One end plate of a brush head must carry both the roller and its motor, side by side, with a toothed belt between them on the outside. We need 400 a year for wet, dusty work.

Measure from the roller's axis. The roller turns in a sealed bearing 35 × 10 mm, and this end must hold it endways. The motor's axis is nominally 155 mm below; its face has a 32 mm pilot, 4 mm high, and four M5 threads on a 44 mm circle. Its peak torque is 9 N·m on a pulley of 19.1 mm radius, and the belt must be tensioned here. The beam behind has two M5 threads 115 mm below the axis, a bracket two more 60 mm below, each pair 20 mm apart. A plastic cover with 3° of draft slips over the plate's edge, its rim 2 mm out from the beam's end; inside its rim it measures 27 mm in radius round the axis and 32 mm round a point 160 mm below. Each of its two flanks has two 3.4 mm screw holes, 135 and 157 mm below the axis and 5 mm from the rim.

Belt pull reaches 471 N (9 N·m / 19.1 mm), and it must not tilt the bearing or the motor. One 12 mm plate of 6061 holds both, so the pull stays inside it.

The pear-shaped outline is laser-cut 0.8 mm inside the cover's rim; with the cover's draft, about 0.3 mm is left at the outer face. The plate's edge is thick enough for four M3 threads, so the cover is screwed on from its flanks.

The bearing's seat is milled 35.02 mm wide and 10 deep, against a 2 mm lip. Two M3 threads beside it take washers that overlap the outer ring, and these stop the bearing outwards.

For tension, the pilot's opening and the four screw holes are slots with 3 mm of travel along the line between the axes. The pilot still guides the motor sideways. Four 5.5 mm holes take the screws into beam and bracket.

The part in FreeCAD (millimetres):

```python
"""Drive plate."""

import math
import FreeCAD as App
import Part
from FreeCAD import Vector

PITCH = {3: 0.5, 4: 0.7, 5: 0.8, 6: 1, 8: 1.25, 10: 1.5}  # ISO metric coarse
CLEAR = {3: 3.4, 4: 4.5, 5: 5.5, 6: 6.6, 8: 8.5, 10: 10.5}
BEARINGS = {"6001": (12, 28, 8, 17.1), "6002": (15, 32, 9, 20.4), "6003": (17, 35, 10, 22.8), "6804": (20, 32, 7, 23.8)}
SLIP_SEATS = {name: outside + 0.02 for name, (_, outside, _, _) in BEARINGS.items()}  # bore (H7) for an outer ring that slides in
EDGE = 0.5  # lead-in chamfer
BOTH = (-1, 1)
BAR_H = 40
SLOTS = (-BAR_H / 4, BAR_H / 4)  # the screws into beam and bracket, either side of the middle
GEAR_PCD = 44
GEAR_BOSS = 32
GEAR_HOLES = [(sx * GEAR_PCD / 2 * math.sqrt(0.5), sy * GEAR_PCD / 2 * math.sqrt(0.5)) for sx in BOTH for sy in BOTH]
BEAM_Y, BEAM_Z = 595, -115
RETAINER_XS = (-21, 21)  # two washers hold the driven end's bearing in its seat; the idle end's floats
PLATE_T = 12
PLATE_LIP = 2
PLATE_HOLE = 30
BRACKET_Z = -60
PLATE_BOLTS = [(x, z) for z in (BRACKET_Z, BEAM_Z) for x in SLOTS]
MOTOR_Z, MOTOR_SLIDE = -155, 3
COVER_R = 29
COVER_LOW_R = 34
COVER_LOW_Z = -160
COVER_T = 2
COVER_IN = 597
COVER_PLAY = 0.8
COVER_SCREW_ZS, COVER_SCREW_Y, COVER_DRAFT = (-135, -157), 602, 3


def cover_screw_places(inset):
    """Places on the belt cover's two flanks, inset from their outside; Z points out."""
    slope = math.asin((COVER_LOW_R - COVER_R) / -COVER_LOW_Z)
    draft = math.radians(COVER_DRAFT)
    up = Vector(0, 0, 1)
    places = []
    for s in BOTH:
        side = Vector(s * math.cos(slope), math.sin(slope), 0)
        out = side * math.cos(draft) + up * math.sin(draft)
        along = up * math.cos(draft) - side * math.sin(draft)
        for z in COVER_SCREW_ZS:
            foot = Vector(s * (COVER_R / math.cos(slope) - z * math.tan(slope)), z, COVER_IN - BEAM_Y)
            point = foot + along * (COVER_SCREW_Y - COVER_IN) - out * inset
            places.append(App.Placement(point, App.Rotation(up, out)))
    return places


def sunk(d, depth, x=0, y=0):
    """A round hole down from the plate's top."""
    return Part.makeCylinder(d / 2, depth, Vector(x, y, PLATE_T - depth))


def tap_drill(d):
    return round(d - PITCH[d] + 0.01, 1)


def tap_room(d, depth):
    return depth + 3 * PITCH[d]


def tapped(d, depth):
    """A blind tapped hole down from the origin, with the drill's point."""
    r, drill_r, room = d / 2, tap_drill(d) / 2, tap_room(d, depth)
    tip = room + drill_r / math.tan(math.radians(59))
    profile = Part.makePolygon([
        Vector(0, 0, 0),
        Vector(r, 0, 0),
        Vector(r, 0, -depth),
        Vector(drill_r, 0, -depth),
        Vector(drill_r, 0, -room),
        Vector(0, 0, -tip),
        Vector(0, 0, 0),
    ])
    return Part.Face(profile).revolve(Vector(0, 0, 0), Vector(0, 0, 1), 360)


def pear(r1, r2, low):
    """Outline round two circles, the second at (0, low)."""
    slope = math.asin((r2 - r1) / -low)
    a = Vector(r1 * math.cos(slope), r1 * math.sin(slope), 0)
    b = Vector(r2 * math.cos(slope), low + r2 * math.sin(slope), 0)
    a2, b2 = Vector(-a.x, a.y, 0), Vector(-b.x, b.y, 0)
    return Part.Face(Part.Wire([
        Part.Arc(a, Vector(0, r1, 0), a2).toShape(),
        Part.LineSegment(a2, b2).toShape(),
        Part.Arc(b2, Vector(0, low - r2, 0), b).toShape(),
        Part.LineSegment(b, a).toShape(),
    ]))


def slot(slide, d, x, y):
    """An upright slot through the plate, centred on (x, y)."""
    outline = pear(d / 2, d / 2, -slide).translated(Vector(x, y + slide / 2, 0))
    return outline.extrude(Vector(0, 0, PLATE_T))


def lead_in(d):
    return Part.makeCone(d / 2 - EDGE, d / 2 + EDGE, 2 * EDGE, Vector(0, 0, PLATE_T - 2 * EDGE))


COVER_TAP = 7

inset = COVER_T + COVER_PLAY
plate = pear(COVER_R - inset, COVER_LOW_R - inset, COVER_LOW_Z).extrude(Vector(0, 0, PLATE_T))

# the motor slides to tension the belt
plate = plate.cut(slot(MOTOR_SLIDE, GEAR_BOSS + 0.3, 0, MOTOR_Z))
for x, y in GEAR_HOLES:
    plate = plate.cut(slot(MOTOR_SLIDE, CLEAR[5], x, MOTOR_Z + y))

# bearing seat
plate = plate.cut(sunk(PLATE_HOLE, PLATE_T))
plate = plate.cut(sunk(SLIP_SEATS["6003"], PLATE_T - PLATE_LIP))
plate = plate.cut(lead_in(SLIP_SEATS["6003"]))

for x, z in PLATE_BOLTS:
    plate = plate.cut(sunk(CLEAR[5], PLATE_T, x, z))
for x in RETAINER_XS:
    plate = plate.cut(sunk(3, PLATE_T, x, 0))
for place in cover_screw_places(COVER_T):
    plate = plate.cut(tapped(3, COVER_TAP).transformed(place.toMatrix()))

result = plate.removeSplitter()
Part.show(result)
```
